A toothed belt in a robot's wrist is tightened by a small roller that presses on its back, and this post carries the roller and sets its position. The post stands on a flat face with one M5 thread, 12 mm deep. The belt is 9 mm wide and its middle runs 15.5 mm above that face. The roller is a ball bearing of 12 x 24 x 10 mm. It must be able to move at least 3 mm across the belt and then stay put under about 150 N. A cover leaves 28 mm above the face, screw head included. Fitters work from the side, with the belt in place, and reach over the rim of a pocket that stands 9 mm above the face, at the nearest 19 mm from the post's middle. 400 are built yearly.

The cheapest adjustment is an eccentric: one turned piece, one screw, no slide. The M5 hole runs 2 mm off the post's centre, so turning the post moves the roller through 4 mm.

The foot is 16 mm in diameter and 10.5 mm high, which puts the middle of the 10 mm roller at 15.5 mm, level with the belt. Above it a 12 mm journal takes the bearing with a light press. An M5 x 30 screw then has 9.5 mm of thread, and its head ends 25.5 mm up, under the cover.

Friction holds the setting. The belt turns the post with only 150 N x 2 mm = 0.3 N m, while a screw at 5 kN resists with several newton metres.

Beside the off-centre hole the journal's wall is just 1.25 mm, which is why it is 42CrMo4. It is turned on bright bar and blackened. A 3 mm side hole takes a hook spanner. The hole is 7 mm up, below the pocket's rim, so the spanner's handle must be cranked to pass over it.

The part in OpenSCAD (millimetres):

```openscad
// Roller post.

$fn = 96;
eps = 0.01;

CLEAR = 5.5;  // M5
DRILL_POINT = 140;
BEARING_PRESS = 0.01;
LEAD = 0.5;  // chamfer on turned edges
ROLLER = [12, 24, 10];
ECCENTRIC = 2;
ROLLER_POST_D = 16;
ROLLER_POST_H = 10.5;

r = ROLLER_POST_D / 2;
journal = (ROLLER[0] + BEARING_PRESS) / 2;
top = ROLLER_POST_H + ROLLER[2];

function point_length(d) = d / 2 / tan(DRILL_POINT / 2);

// Drills down from the origin, with a conical point beyond the full depth.
module drill(d, depth) {
    rotate_extrude()
        polygon([
            [0, eps],
            [0, -depth - point_length(d)],
            [d / 2, -depth],
            [d / 2, eps]
        ]);
}

module roller_post_profile() {
    polygon([
        [0, 0],
        [r - LEAD, 0],
        [r, LEAD],
        [r, ROLLER_POST_H - LEAD],
        [r - LEAD, ROLLER_POST_H],
        [journal, ROLLER_POST_H],
        [journal, top - LEAD],
        [journal - LEAD, top],
        [0, top]
    ]);
}

difference() {
    rotate_extrude() roller_post_profile();

    // for its screw
    translate([ECCENTRIC, 0, top])
        drill(CLEAR, top + 1);

    // for a hook spanner
    translate([-r, 0, 7])
        rotate([0, -90, 0])
            drill(3, 5);
}
```
